A lithium pouch cell, 51.5 × 34 × 8 mm, lies on a 1 mm pad on the back of a steel plate in a robot's core, close to running gears, and needs a cover that shields it and lets it swell by 0.8 mm. Four cable ties that break at 80 N, three across at 18 mm pitch and one lengthwise, hold the cover to the plate and must not squeeze the pouch; the cell's two leads leave one short end, 7 mm off the centre line. From the plate's back under the cell's middle, the cover also carries the cell's plug, 10.2 × 5.2 mm with a body 8 mm long, its rear 17 mm behind the plate, 8.5 mm toward the lead end and 5 mm to the side away from the leads, facing away from the plate and tilted 20° away from the lead end; six covers are needed a year.

The ties' pull has to bypass the pouch, so the cover is a box whose rim stands on the plate. Its walls are 0.8 mm, with 0.4 mm of play round the cell and 0.8 mm above it for swelling. That makes it 53.9 × 36.4 × 10.6 mm.

I sinter it in PA12, which insulates. The tilted plug holder would need a slide in a mould, and six a year don't pay for one.

The holder grows from the back of the box. Its 0.9 mm walls grip the first 3.5 mm of the plug's body with 0.1 mm of play a side, for glue, and leave the rest free for the mating socket. A 2 mm slot lets the leads be laid in from the side, so the plug can be soldered first.

At the lead end a 7 mm wide notch is open to the rim, so the cover drops over the leads. The outer edges are rounded, which lets the ties lie close.

The model, in build123d:

```python
"""Cell tray. It shields the pouch from the gears and takes the pull of the ties; its rim stands on the plate."""

from build123d import *

CELL_L = 51.5
CELL_W = 34
CELL_T = 8
CELL_LEAD_Y = -7
PAD_T = 1
TRAY_WALL, TRAY_PLAY, CELL_SWELL = 0.8, 0.4, 0.8
XT_W = 10.2
XT_H = 5.2
XT_BODY = 8
HOLSTER_AT, HOLSTER_TILT, HOLSTER_WALL, HOLSTER_DEPTH = (8.5, 5, -17), 20, 1, 3.5  # for the cell's plug, on the back of its tray


def spot(place, *point):
    return (place * Pos(*point)).position


TRAY_L, TRAY_W = (size + 2 * (TRAY_PLAY + TRAY_WALL) for size in (CELL_L, CELL_W))
TRAY_H = PAD_T + CELL_T + CELL_SWELL + TRAY_WALL
DOWN = (Align.CENTER, Align.CENTER, Align.MAX)
HOLSTER = Pos(HOLSTER_AT) * Rot(0, 180 + HOLSTER_TILT, 0)  # it points at the empty middle of the core


def xt_outline(inset):
    """The section of an XT30 plug: two corners at its minus end are cut off as a key."""
    with BuildSketch() as outline:
        Rectangle(XT_W - 2 * inset, XT_H - 2 * inset)
        chamfer(outline.vertices().group_by(Axis.X)[-1], 1.5 - 0.6 * inset)
    return outline.sketch


half = XT_W / 2 + HOLSTER_WALL
holster = [(p.X, p.Z) for p in (spot(HOLSTER, x, 0, z) for x, z in ((-half, 0), (-half, HOLSTER_DEPTH), (half, HOLSTER_DEPTH), (half, 0)))]
with BuildPart(mode=Mode.PRIVATE) as room:
    Box(TRAY_L - 2 * TRAY_WALL, TRAY_W - 2 * TRAY_WALL, TRAY_H - TRAY_WALL, align=DOWN)
    fillet(room.edges().filter_by_position(Axis.Z, -TRAY_H, -1), 1.9)
with BuildPart() as tray:
    Box(TRAY_L, TRAY_W, TRAY_H, align=DOWN)
    fillet(tray.edges().filter_by_position(Axis.Z, -TRAY_H, -1), 1.9 + TRAY_WALL)
    with BuildSketch(Plane.XZ.offset(-HOLSTER_AT[1])):
        Polygon(*holster, (holster[-1][0], -TRAY_H), (holster[0][0], -TRAY_H), align=None)
    extrude(amount=XT_H / 2 + HOLSTER_WALL, both=True)
    chamfer(tray.faces().sort_by(Axis.Z)[0].edges(), 0.6)
    with BuildSketch(Plane(HOLSTER)):
        add(xt_outline(-0.1))
    extrude(amount=XT_BODY, mode=Mode.SUBTRACT)
    with Locations((HOLSTER_AT[0] + 3, HOLSTER_AT[1], -TRAY_H - 0.5)):
        Box(XT_W + 4, 2, 2 * XT_BODY, align=DOWN, mode=Mode.SUBTRACT)  # the leads are laid in from the side
    add(room.part, mode=Mode.SUBTRACT)
    with Locations((TRAY_L / 2, CELL_LEAD_Y, 0)):
        Box(7, 7, TRAY_H, align=DOWN, mode=Mode.SUBTRACT)  # open to the rim, so that the tray drops over the leads

result = tray.part
```
